This part closes the back of a mantel clock's drum-shaped head and is seen through a clear rear pane. Datum: the drum's axis and its joint plane, z rearward, x to the right from behind, y up.
- Front half: 129 mm across at the joint, with half legs 14.2 mm wide at x ±56, down to y -53.2.
- Its screw bosses at (0, 50) and (±44, -26) reach z 1.5, 5.7 mm wide, for 2.9 x 9.5 screws.
- Pillars below the legs have centring pilots, 7.6 x 1.2 mm. M4 nuts, 7 mm across flats, sit at y -49.9 to -46.7 and must not turn.
- Two 0.8 mm leads rise in the leg at x 56, z 5.
- A 3 mm stem end turns in the joint at the drum's lowest point.
- A setting wheel, 7.4 mm wide, at (-5.7, 20.4) ends at z 12.7. Finger and thumb must reach it.
- Stay within z 35.
- 6,000 a year.

A gold shell with this many details inside is a moulding: ABS, metallised, with 2 mm walls and the parting at the joint.

The cover is 16 mm deep, so its inner face clears the setting wheel by 1.3 mm. A 36 mm hole centred on the wheel leaves 14 mm on each side of it for finger and thumb. The rim has 2° of draft and a 4.5 mm radius at the back. A 0.4 mm chamfer at the joint turns any mismatch into a neat line.

Three tubes run from the back wall to the bosses. Each has a 6.3 mm socket that slips over its boss, and a 7 mm well that sinks the screw head 10 mm below the back.

The half legs are hollow. A pocket 7.4 mm wide holds each nut by its flats while the rod is tightened from below. Under it are half of the pilot's recess and a slot 2.6 mm wide for the leads. Half of a 4 mm hole at the bottom leaves the stem 0.5 mm of room all round.

The model, in CadQuery:

```python
"""Rear cover."""

from math import cos, radians, sin, tan
import cadquery as cq

FOOT_H = 15
BASE_H = 36
TRIM_T = 4.76
BASE_TOP = FOOT_H + BASE_H
FLOOR = BASE_TOP + TRIM_T
LEAD_SLOT = 2.6
DIAL_Z = 215
DRUM_R = 64.5
DRUM_BACK = 16
DRUM_EDGE = 4.5
SEAM = 0.4
WALL = 2
PILLAR_X = 56
PILLAR_H = 106
PILLARS = [(-PILLAR_X, 0), (PILLAR_X, 0)]
LEG_W, LEG_DEPTH, LEG_DROP = 14.2, 8.1, DIAL_Z - FLOOR - PILLAR_H
PILOT_D, PILOT_H, LEG_FLOOR = 7.6, 1.2, 3.3  # a pilot on each pillar centres the head over the stem
DRUM_SCREWS, FINGER_HOLE = [(0, 50), (-44, -26), (44, -26)], 36
IDLER_MESH = (15, 45, 12)
SETTING_MESH = (13, 45, 11.6)
IDLER_DIR = 80
SETTING_DIR = 132


def polar(r, angle, centre=(0, 0)):
    return centre[0] + r * cos(radians(angle)), centre[1] + r * sin(radians(angle))


IDLER = polar(IDLER_MESH[2], IDLER_DIR)
SETTING = polar(SETTING_MESH[2], SETTING_DIR, IDLER)


def peg(d, z0, z1, draft=0, at=(0, 0)):
    """A round boss, d across at z0, that narrows toward z1."""
    h = abs(z1 - z0)
    base = cq.Vector(at[0], at[1], z0)
    axis = cq.Vector(0, 0, 1 if z1 > z0 else -1)
    if draft:
        solid = cq.Solid.makeCone(d / 2, d / 2 - h * tan(radians(draft)), h, base, axis)
    else:
        solid = cq.Solid.makeCylinder(d / 2, h, base, axis)
    return cq.Workplane(obj=solid)


def slab(x0, x1, y0, y1, h, draft):
    """A rectangular block that stands on z = 0 and narrows upward."""
    return (
        cq.Workplane("XY")
        .moveTo((x0 + x1) / 2, (y0 + y1) / 2)
        .rect(x1 - x0, y1 - y0)
        .extrude(h, taper=draft)
    )


def drum_outside(depth):
    """Half the drum and its legs, from the seam at z = 0."""
    drum = (
        peg(2 * DRUM_R, 0, depth, 2)
        .faces(">Z").edges().fillet(DRUM_EDGE)
        .faces("<Z").edges().chamfer(SEAM)
    )
    for x, _ in PILLARS:
        leg = slab(x - LEG_W / 2, x + LEG_W / 2, -LEG_DROP, -4, LEG_DEPTH, 0.5)
        drum = drum.union(leg.edges("|Y and >Z").fillet(1.5))
    return drum


def drum_shell(depth):
    hollow = (
        peg(2 * (DRUM_R - WALL), 0, depth - WALL, 2)
        .faces(">Z").edges().fillet(DRUM_EDGE - WALL)
    )
    shell = drum_outside(depth).cut(hollow)
    for x, _ in PILLARS:  # hollow legs that trap an M4 nut and pass the leads
        leg_end = cq.Workplane("ZX", origin=(x, -LEG_DROP - 1, 0))
        shell = (
            shell
            .cut(slab(x - 5, x + 5, LEG_FLOOR + 4 - LEG_DROP, -20, LEG_DEPTH - WALL, 1))
            .cut(slab(x - 3.7, x + 3.7, LEG_FLOOR - LEG_DROP, LEG_FLOOR + 6 - LEG_DROP, 5, 0.5))
            .cut(slab(x - LEAD_SLOT / 2, x + LEAD_SLOT / 2, -LEG_DROP - 1, LEG_FLOOR + 6 - LEG_DROP, LEG_DEPTH - WALL, 1))
            .cut(leg_end.circle(4.4 / 2).extrude(LEG_FLOOR + 2))
            .cut(leg_end.circle((PILOT_D + 0.1) / 2).extrude(PILOT_H + 1.1))
        )
    stem = cq.Workplane("XZ", origin=(0, -(DRUM_R - WALL - 1), 0)).circle(4 / 2).extrude(WALL + 2)
    return shell.cut(stem)  # steadies the stem


cover = drum_shell(DRUM_BACK).cut(peg(FINGER_HOLE, DRUM_BACK, DRUM_BACK - WALL, at=SETTING))
for point in DRUM_SCREWS:
    cover = (
        cover
        .union(peg(10, DRUM_BACK - WALL, 0.2, 1, at=point))
        .cut(peg(7, DRUM_BACK, 3.5, 1, at=point))
        .cut(peg(6.3, 0, 1.5, at=point))
        .cut(peg(3.3, 0, 4, at=point))
    )

result = cover
```
